An aluminium marker tray is pushed by hand onto the lower edge of a glass board. This part, between the two, must grip the panel.

Heights are from the glass's lower edge, depths from its front face backward.

- Panel: glass from 0 to 4 mm; steel sheet behind it to 4.5 mm, starting 2.5 mm up. Paint and adhesive add 0.1 mm.
- Tray channel: from −2.1 to 9.1 mm deep, floor at −1 mm, its inside corners rounded by 0.4 mm in front and 1 mm behind, front wall 11 mm high, rear wall 20 mm, length 620 mm.
- Tolerances of panel, channel and this part may add up to 0.7 mm either way.
- It holds 7.6 N of tray and contents, wet or dry.
- A hand may press 20 N on the tray's lip, 49 mm in front of the face, or lift it there. The tray may tip a little but must stay on.
- It comes off by hand, with 100 N or less.
- Alcohol-proof; 20,000 a year.

A plain squeeze fit cannot absorb 0.7 mm either way, so a sprung fin does the gripping. The part is one EPDM profile of 70 Shore A, cut to 620 mm and glued in.

The 2 mm fin hangs down from the rear wall at 23°, its tip 7 mm up. The panel bends it by 1.7 mm, and at least 1 mm remains at the loose extreme. I estimate 36 N of force; at a friction of 0.5 on two faces that holds 36 N. Pointing down, it yields going on and bites coming off.

The front wall is flat to 8.4 mm, past the fin's tip, so the tray sits square. Ramps on both sides lead the panel in.

A rib 0.6 mm behind the steel stops the tray when its lip is pressed; at the tight extreme it already touches. A 2 mm heel, below the steel's edge, stops it when lifted.

Clean, grippy rubber may need over 100 N to pull straight off; pulling one end down first takes about half.

The part in OpenSCAD (millimetres):

```openscad
// Tray liner.

$fn = 96;

GLASS_T = 4;
STEEL_T = 0.5;
PANEL_T = GLASS_T + STEEL_T;  // paint and adhesive, 0.1 in all, have no thickness here
TRAY_L = 620;
BACK_H = 11;
BEND_R = 1;  // rounds the outer lower edges, to clear the channel's corners
ROOT_R = 0.4;  // rounds rear wall, rib, heel and the fin's root
REAR_H = 20;  // the wall behind the panel
LINER_T = 1; LINER_FRONT = 2; LINER_SUNK = 0.5;  // 70 Shore A
RAMP = 1; RAMP_SLOPE = 25;  // lead-in on both sides of the liner's mouth; it ends above the fin's tip, so that the fin holds the tray square
RIB_PLAY = 0.7; RIB_H = 1.5;  // a rib behind the steel stops the tray when its lip is pressed down; paint and adhesive take 0.1 of the play
HEEL_PLAY = 0.8; HEEL_H = 2;
FIN_GAP = 3.5; FIN_T = 2; FIN_SLOPE = 23; FIN_Z = 7;
FIN_GRIP = 1.6;  // the fin is drawn free; the panel bends it aside by so much, 0.1 more with paint and adhesive, and it presses with about 36 N
LINER_BACK = PANEL_T + FIN_GAP + LINER_T;

function unit(v) = v / norm(v);

// Points of the arc with radius r that rounds corner p between its neighbours a and b.
function arc(a, p, b, r) =
    let (
        u = unit(a - p),
        v = unit(b - p),
        half = acos(u * v) / 2,
        centre = p + unit(u + v) * r / sin(half),
        from = p + u * r / tan(half) - centre,
        start = atan2(from.y, from.x),
        turn = sign(cross(v, u)) * (180 - 2 * half),
        steps = ceil($fn * abs(turn) / 360)
    )
    [for (i = [0:steps]) centre + r * [cos(start + turn * i / steps), sin(start + turn * i / steps)]];

// A polygon from corners [x, y, radius]; radius 0 leaves a corner sharp.
module rounded_polygon(corners) {
    n = len(corners);
    xy = [for (c = corners) [c[0], c[1]]];
    polygon([
        for (i = [0:n - 1])
            each corners[i][2] > 0
                ? arc(xy[(i + n - 1) % n], xy[i], xy[(i + 1) % n], corners[i][2])
                : [xy[i]]
    ]);
}

// A rubber channel whose fin presses the panel against the front wall; rib and heel stand clear, as stops against tipping.
module liner() {
    wall = LINER_BACK - LINER_T;
    rib = PANEL_T + RIB_PLAY;
    heel = GLASS_T + HEEL_PLAY;
    front_top = BACK_H - LINER_SUNK;
    rear_top = REAR_H - LINER_SUNK;
    rise = RAMP / tan(RAMP_SLOPE);
    under_rib = rear_top - rise - RIB_H;

    // the fin's rounded tip, and where its two sides meet rib and wall
    fin_y = PANEL_T - FIN_GRIP + FIN_T / 2;
    fin_half = FIN_T / 2 / cos(FIN_SLOPE);
    fin_at_rib = fin_y - fin_half + (under_rib - FIN_Z) * tan(FIN_SLOPE);
    fin_at_wall = FIN_Z + (wall - fin_y - fin_half) / tan(FIN_SLOPE);

    rotate([90, 0, 90])
        linear_extrude(height = TRAY_L, center = true)
            rounded_polygon([
                [-LINER_FRONT, -LINER_T, BEND_R],
                [LINER_BACK, -LINER_T, BEND_R],
                [LINER_BACK, rear_top, ROOT_R],
                [rib + RAMP, rear_top, ROOT_R],
                [rib, rear_top - rise, ROOT_R],
                [rib, under_rib, ROOT_R],
                [fin_at_rib, under_rib, ROOT_R],
                for (a = [0:360 / $fn:180])
                    [
                        fin_y + FIN_T / 2 * cos(180 - FIN_SLOPE + a),
                        FIN_Z + FIN_T / 2 * sin(180 - FIN_SLOPE + a),
                        0
                    ],
                [wall, fin_at_wall, ROOT_R],
                [wall, HEEL_H, ROOT_R],
                [heel, HEEL_H, ROOT_R],
                [heel, 0, 0],
                [0, 0, 0],
                [0, front_top - rise, 0],
                [-RAMP, front_top, 0],
                [-LINER_FRONT, front_top, 0]
            ]);
}

liner();
```
